- Upper fork of a large cardan joint that turns a robot's wrist.
- Datum: the joint's centre. y lies along this fork's pins, z up to the driving shaft.
- Shaft: flange 92 mm across at z 79, with four M6 threads at (±16, ±33) and locating pins of 6 mm at (0, ±38). A 35 mm ball bearing in its mouth must stand on the fork. A shaft with a retaining ring 24 mm across passes through the middle.
- Pins: needle cups 24 mm outside and 14 mm long, centred 56.8 mm from the datum. A 28 mm washer bears at y ±64, and the pin's head ends at ±68.
- Ring between the two forks: 102 mm across, with flats at y ±49 for the pins, and 22 mm thick. It swings about this fork's pins, inside the ears.
- Mating fork: at 90° to this one, its ears reach 68 mm out and are 36 mm wide, with corners cut from (63, 18) to (68, 13). It swings up to 57.5°.
- Loads: 160 N m peak; 5 kN along z at each pin in an overrun.
- 60 a year.

Clearance at full bend shapes this fork more than strength does. At 57.5° the mating ear's corner rises to 68 sin 57.5° + 13 cos 57.5° = 64.3 mm, at 25.6 mm from the axis. So the floor, at z 63 further out, is dished to z 66 inside a 25 mm radius, and the corner passes by about a millimetre. The body is only 58 mm wide, so the rest of the ear swings past its side.

It is turned as a bell from aluminium 7075-T6, then milled down to two ears 36 mm wide. The needle cups press into seats bored from outside, with a 29 mm recess for each washer.

The flange part is 16 mm thick. Four M6 heads sink 7 mm into it, out of the mating fork's way. At 160 N m they share 160/0.0367 = 4.4 kN, or 1.1 kN each. A 26 mm centre hole passes the retaining ring and leaves a ledge under the 35 mm bearing.

The model, in build123d:

```python
"""Drive yoke."""

import math
from build123d import *

def tan(degrees):
    return math.tan(math.radians(degrees))


def mirrored(points):
    """A half outline and its mirror image across the second axis."""
    return [*points, *[(-p[0], *p[1:]) for p in reversed(points)]]


CLEARANCE = {3: 3.4, 4: 4.5, 5: 5.5, 6: 6.6, 8: 9, 10: 11, 12: 13.5, 16: 17.5}
COUNTERBORE = {4: 8, 5: 10, 6: 11, 8: 15, 10: 18, 12: 20}
PRESS = 0.03
YOKE_SCREWS = [(sx * 16, sy * 33) for sx in (1, -1) for sy in (1, -1)]
YOKE_DOWELS = [(0, 38), (0, -38)]  # they centre the fork on the driving shaft
EAR_R, EAR_IN, EAR_OUT, EAR_FLOOR, EAR_RECESS = 18, 53, 68, 64, 29
EAR_TIP = [(EAR_IN, -EAR_R), (63, -EAR_R), (EAR_OUT, -13)]
TRUNNION_BEARING = (18, 24, 14)
RING_FLAT = 49
DISH_R, DISH_FLOOR = 25, 66  # the floor is dished for the mating fork's ears, so that the joint bends 57.5 degrees
DRIVE_YOKE_TOP, DRIVE_YOKE_FLOOR, DRIVE_YOKE_HALF = 79, 63, 29
DRIVE_YOKE_PROFILE = [*EAR_TIP, (EAR_OUT, 61), (49, DRIVE_YOKE_TOP), (13, DRIVE_YOKE_TOP), (13, DISH_FLOOR), (DISH_R, DISH_FLOOR), (31, DRIVE_YOKE_FLOOR), (46, DRIVE_YOKE_FLOOR), (46, 34), (EAR_IN, 24)]
DRIVE_YOKE_SIDE = [(EAR_R, 0), (EAR_R, 30, 10), (DRIVE_YOKE_HALF, 46), (DRIVE_YOKE_HALF, DRIVE_YOKE_TOP + 1)]
WAYS = {"+X": (1, 0, 0), "-X": (-1, 0, 0), "+Y": (0, 1, 0), "-Y": (0, -1, 0), "+Z": (0, 0, 1), "-Z": (0, 0, -1)}


def outline(points):
    area = sum(a[0] * b[1] - a[1] * b[0] for a, b in zip(points, [*points[1:], points[0]]))
    with BuildSketch() as flat:
        Polygon(*[p[:2] for p in (points if area > 0 else points[::-1])], align=None)
        for x, y, size in [p for p in points if len(p) > 2]:
            corner = flat.vertices().sort_by_distance((x, y, 0))[0]
            if size > 0:
                fillet(corner, size)
            else:
                chamfer(corner, -size)
    return flat.sketch


def turned(profile, axis="Z"):
    """Revolves (radius, place along the axis) into the piece being built."""
    plane = {"Z": Plane.XZ, "Y": Plane.XY, "X": Plane.YX}[axis]
    revolve(plane * outline(profile), {"Z": Axis.Z, "Y": Axis.Y, "X": Axis.X}[axis])


def across(y):
    """The XZ plane at y; it extrudes toward -y."""
    return Plane.XZ.offset(-y)


def on(way, level, points=((0, 0),)):
    """Places on the face that looks that way; points in the two other coordinates."""
    k = "XYZ".index(way[1])
    return [Plane((*p[:k], level, *p[k:]), x_dir=(0, 1, 0) if k == 0 else (1, 0, 0), z_dir=WAYS[way]).location for p in points]


def both(axis, level, points=((0, 0),)):
    return on("+" + axis, level, points) + on("-" + axis, -level, points)


def round_solid(profile):
    with BuildPart() as solid:
        turned(profile)
    return solid.part


def sink(places, steps):
    """Cuts a round hole of (diameter, depth) steps at each place."""
    cutter = round_solid([(0, -steps[0][1]), *[(d / 2, -depth) for d, depth in steps], *([(0, -steps[-1][1])] if steps[-1][0] else [])])
    with Locations(*places):
        add(cutter, mode=Mode.SUBTRACT)


def point(d, depth):
    return [(d, depth), (0, depth + d / 2 / tan(70))]


def drilled(places, d, depth, blind=False):
    sink(places, [(d, 0), *(point(d, depth) if blind else [(d, depth)])])


def counterbored(places, size, head, depth):
    sink(places, [(COUNTERBORE[size], 0), (COUNTERBORE[size], head), (CLEARANCE[size], head), (CLEARANCE[size], depth)])


def ear_side(side, centre=0, radius=EAR_R):
    """Trims a turned yoke to its two ears, as seen along the pins."""
    with BuildSketch(across(90)) as view:
        add(outline(mirrored(side)))
        with Locations((0, centre)):
            Circle(radius)
    extrude(view.sketch, 180, mode=Mode.INTERSECT)


def ear_seats(centre=0):
    places = both("Y", EAR_OUT, [(0, centre)])
    bore, floor = TRUNNION_BEARING[1] - PRESS, EAR_OUT - EAR_FLOOR
    sink(places, [(EAR_RECESS, 0), (EAR_RECESS, floor), (bore + 0.6, floor), (bore, floor + 0.3), (bore, EAR_OUT - RING_FLAT)])


with BuildPart() as yoke:
    turned(DRIVE_YOKE_PROFILE)
    ear_side(DRIVE_YOKE_SIDE)
    ear_seats()
    counterbored(on("-Z", DRIVE_YOKE_FLOOR, YOKE_SCREWS), 6, 7, DRIVE_YOKE_TOP - DRIVE_YOKE_FLOOR)
    drilled(on("+Z", DRIVE_YOKE_TOP, YOKE_DOWELS), 6, DRIVE_YOKE_TOP - DRIVE_YOKE_FLOOR)

result = yoke.part
```
